The free leg of a small tilting bracket turns on a fixed bushing. Distances run along the pivot axis from the floor of the bushing's seat.

- Seat: 7 mm hole in a fixed boss, from 0 to 1.6 mm. It was printed upright and comes out about 0.2 mm small. Behind it is a 1.7 mm pilot, 4.3 mm deep, for an M2 × 10 button head screw that clamps the bushing.
- Leg: drilled 7 mm bore from 1.9 to 4.9 mm, with a 0.3 mm chamfer at its outer mouth, then a recess 9.2 mm across out to the leg's outer face at 6.2 mm.
- The leg must turn freely by ±90° with the screw tight, and must not come off. The other leg sets its position along the axis.
- Only the screw's head may stand more than 1 mm outside the leg.
- Load: 15 N across the axis.
- Dry, indoor use. Quantity: 200 a year.

Tightening the screw must not pinch the leg, so the bushing is a rigid spacer. It bottoms in its seat and is 6.2 mm long, flush with the leg outside. Its 1 mm flange leaves 0.6 mm of end play in all, 0.3 mm each way. At 8.6 mm across, the flange is wider than the bore and clears the recess by 0.3 mm a side.

One diameter, 6.8 mm, serves both ends. It runs with 0.1 mm a side in the drilled bore and fits closely in the seat, which prints small.

Over about 2.7 mm of bore the pressure is 15 / (6.8 × 2.7) = 0.8 MPa. That is light enough for dry PLA at slow, occasional turns, though wear is still to be tested.

It is printed solid on its flange in 0.1 mm layers, so the journal stands upright and comes out round and smooth. A 2.4 mm hole clears the screw.

The part in CadQuery (millimetres):

```python
"""Idler bushing, standing on its flange: z = 0 is the flange's outer face, 6.2 from the floor of the seat, and z runs toward that floor."""

import cadquery as cq

M2_CLEAR = 2.4
RUN = 0.1  # a side, round the bushing's journal in its drilled bore
END_PLAY = 0.3  # on each side of the idler leg; the other leg alone sets the bracket along its axis
BED_EDGE = 0.3  # chamfer of the flange's edge on the print bed, and of the journal's tip
IDLER_X = 11.5
IDLER_T = 2.5
FLANGE_D, FLANGE_T = 8.6, 1
BORE_D, SPIGOT_H = 7, 1.6  # the idler leg's bore, and how deep the bushing stands in the boss
JOURNAL_D = BORE_D - 2 * RUN
BRACKET_L = 44
LEG_T = 3
CHEEK_T = 1.3
LEG_X = BRACKET_L / 2 - LEG_T
BOSS_H = LEG_X - CHEEK_T - END_PLAY - IDLER_X - IDLER_T
SEAT_H = IDLER_T + BOSS_H - SPIGOT_H
BUSH_L = BRACKET_L / 2 - IDLER_X - SEAT_H

bush = (
    cq.Workplane("XY")
    .circle(FLANGE_D / 2)
    .extrude(FLANGE_T)
    .faces(">Z")
    .workplane()
    .circle(JOURNAL_D / 2)
    .extrude(BUSH_L - FLANGE_T)
    .faces("<Z or >Z")
    .edges()
    .chamfer(BED_EDGE)
    .faces(">Z")
    .workplane()
    .hole(M2_CLEAR)
)

result = bush
```
